In the last layer of a transformer winding, one turn is led out past the coil's end and back in, to make a tap. Its two legs lie side by side, each an enamelled aluminium wire 4.5 mm wide and 2.8 mm thick. They run 66.1 mm from that turn to the winding's end, and the coil's papers reach 4.5 mm further. Fourteen later turns are pulled tight across them. This part insulates the legs from all neighbouring turns, at up to 115 V and about 120 °C, later soaked in epoxy. Legs and insulation together may lift the crossing turns by 4.5 mm at most. One coil needs one, so 2,000 a year.

The legs exist only once the winder has bent them, so nothing closed can be slid on beforehand. Tape wound on at the bench suits that, and it follows the wire without a tool. I use adhesive aramid tape, which stands the temperature and the pressure of the turns above, and lets the resin in at its edges.

The tape is 0.2 mm thick and half-lapped, so there are two layers, or 0.4 mm, everywhere. Any pinhole in one layer is then covered by the other. Round the pair of 9 × 2.8 mm this makes 9.8 × 3.6 mm, with the corners rounded by the tape. The crossing turns rise 3.6 mm, inside the limit.

The wrap covers the full 70.6 mm, from the turn to the edge of the papers. It therefore reaches 4.5 mm beyond the last crossing turn, which gives a creepage path there.

CAD program (CadQuery, mm):

```python
"""Long tap wrap."""

import cadquery as cq

WINDOW_L = 130
PRIMARY_TURNS = 144
TAP_TURNS = (130, 137)
PRIMARY_WIRE = (4.5, 2.8)
COIL_L, WINDING_L = WINDOW_L - 3, 118
LAYER_TURNS = 24
TURN_PITCH = WINDING_L / (LAYER_TURNS + 1)
TAP_LEGS = 2
TAP_WRAP_T = 0.4
TAP_PAIR = (TAP_LEGS * PRIMARY_WIRE[0], PRIMARY_WIRE[1])  # the two legs are drawn as one bar
TAP_X = [WINDING_L / 2 - (PRIMARY_TURNS - turns) * TURN_PITCH for turns in TAP_TURNS]  # where the next turn crosses each loop
start = TAP_X[0]
length = COIL_L / 2 - start

result = (
    cq.Workplane("YZ")
    .rect(*[size + 2 * TAP_WRAP_T for size in TAP_PAIR])
    .extrude(length)
    .edges("|X")
    .fillet(TAP_WRAP_T)
    .cut(cq.Workplane("YZ").rect(*TAP_PAIR).extrude(length))
)
```
